On a 25 mm motor shaft, the rotor has to stand 3 mm behind the front bearing, whose inner ring is 28.4 mm outside and turns while its outer ring stands still. The piece between them turns with the shaft at 4,140 rpm and carries the clamping force of the whole stack, about 630 N, in a closed, dry motor space; we need 1,000 a year.

Only its length and the squareness of its ends matter, so this is a plain ring turned from 303 stainless tube, which cuts cleanly and needs no coating. It is 3 mm long. The bore is 25.06, so it slides onto the shaft and leaves centring to the other pieces. The outside is 27, which stays within the inner ring's 28.4 and cannot touch anything that stands still.

Edges are broken by 0.15, which leaves end faces from 25.36 to 26.7 mm. Their 55 mm² carry 630 N at about 11 MPa.

CAD program (CadQuery, mm):

```python
"""Front spacer."""

import cadquery as cq

SLIP = 0.03  # play between bore and shaft on each side, so the bore's diameter grows by twice this
SHAFT_D = 25
SPACER_D, FRONT_SPACER_L = 27, 3

spacer = (
    cq.Workplane("XY")
    .circle(SPACER_D / 2)
    .circle(SHAFT_D / 2 + SLIP)
    .extrude(FRONT_SPACER_L)
    .edges("%CIRCLE")
    .chamfer(0.15)
)

result = spacer
```
